- Purpose: shuts the encoder chamber at the back of a servo motor against dust and hose water, IP67.
- Datum: the housing's rear face, z = 0, and the shaft's axis.
- That face is a cross of two bars, 59.2 x 39.2.
- Four M2.5 threads at (-15.5, 26) and its quarter turns.
- An O-ring, 50 inside with 1.5 cord, lies in a groove of the face, 50 to 54 across and 1.15 deep.
- Four open pockets in the face hold other screws' heads, which must stay reachable. Each starts at x = 12.6, y = 20.4 and outside radius 27.8, and repeats by quarter turns.
- Inside, a socket with its plug stands up to z = 2.6 within radius 18.5, and screw heads up to z = 0.4 within radius 21.2.
- No load but the seal's push and knocks in handling.
- 100,000 a year.

A socket that stands 2.6 mm proud rules out a flat plate. I draw a shallow dome in 0.8 mm DC01, a soft steel that takes the draw, then trim, pierce and paint it. At this volume a press tool beats casting and machining a lid.

The dome is 4 mm high outside and 3.2 inside, so the socket clears by 0.6. Its flat top is 42.6 across, and the bend reaches the rim at radius 25.2. The O-ring's crown, at radius 25.75, therefore meets flat metal. Screwed down on the face, the rim squeezes the cord by 0.35 mm, or 23%.

The outline is 58.6 x 38.6, so it stays 0.3 inside the housing's edge. Four notches leave the neighbouring screws free. They stop at radius 27.5, which keeps 0.5 mm of cover beyond the seal's groove. The screw holes are 2.9.

The part in build123d (millimetres):

```python
"""Rear cover."""

import math
from build123d import *

FRAME, FLAT, EDGE_R, ROOT_R = 60, 40, 2, 3
SEAM = 82
REAR_L = 20
LENGTH = 106
REAR = SEAM + REAR_L
TIE_POCKET_X = 12.8
TIE_POCKET_Y = 20.6
TIE_POCKET_R = 28
COVER_SCREW = (-15.5, 26)
COVER_T, COVER_INSET, COVER_CORNER_R, DOME_FLAT_D, DOME_R = 0.8, 0.7, 0.8, 42.6, 1.6
SCREWS = {2: (0.4, 4, 1.6, 2.4), 2.5: (0.45, 5, 2.1, 2.9), 3: (0.5, 5.6, 2.4, 3.4)}


def pinwheel(x, y):
    return [(x, y), (-y, x), (-x, -y), (y, -x)]


COVER_SCREWS = pinwheel(*COVER_SCREW)


def frame_outline(inset=0.0):
    """The body's section: a square with a relief in each corner for the mounting screws."""
    with BuildSketch() as outline:
        RectangleRounded(FRAME - 2 * inset, FLAT - 2 * inset, EDGE_R - inset)
        RectangleRounded(FLAT - 2 * inset, FRAME - 2 * inset, EDGE_R - inset)
        fillet(outline.vertices().sort_by_distance((0, 0, 0))[:4], ROOT_R + inset)
    return outline.sketch


def tie_pocket(quarter, grow):
    """Room for the head of one of the four screws that tie the housings together."""
    with BuildSketch() as pocket:
        with Locations((TIE_POCKET_X - grow, TIE_POCKET_Y - grow)):
            Rectangle(12, 12, align=(Align.MIN, Align.MIN))
        Circle(TIE_POCKET_R - grow, mode=Mode.SUBTRACT)
        fillet(pocket.vertices().sort_by_distance((0, 0, 0))[:2], COVER_CORNER_R)
    return Rot(0, 0, 90 * quarter) * pocket.sketch


def dome_section(offset, reach):
    """All that lies under the cover's underside, or under a surface that far above it."""
    height, flat_r = LENGTH - REAR - COVER_T, DOME_FLAT_D / 2
    crown, foot = DOME_R + offset, DOME_R + COVER_T - offset
    lean = math.acos(1 - height / (crown + foot))
    waist = (flat_r + crown * math.sin(lean), height + offset - crown * (1 - math.cos(lean)))
    toe = (flat_r + (crown + foot) * math.sin(lean), offset)
    with BuildSketch(Plane.XZ) as half:
        with BuildLine():
            Polyline(toe, (reach, offset), (reach, -10), (0, -10), (0, height + offset), (flat_r, height + offset))
            RadiusArc((flat_r, height + offset), waist, crown)
            RadiusArc(waist, toe, -foot)
        make_face()
    return half.sketch


with BuildSketch() as outline:
    add(frame_outline(COVER_INSET))
    add([tie_pocket(quarter, COVER_INSET - 0.2) for quarter in range(4)], mode=Mode.SUBTRACT)
    for corner in pinwheel(TIE_POCKET_X, FRAME / 2):
        fillet(outline.vertices().sort_by_distance(corner)[0], COVER_CORNER_R)
    with Locations(*COVER_SCREWS):
        Circle(SCREWS[2.5][3] / 2, mode=Mode.SUBTRACT)
with BuildPart() as cover:
    revolve(dome_section(COVER_T, FRAME))
    revolve(dome_section(0, FRAME), mode=Mode.SUBTRACT)
    extrude(outline.sketch, amount=LENGTH - REAR, both=True, mode=Mode.INTERSECT)

result = cover.part
```
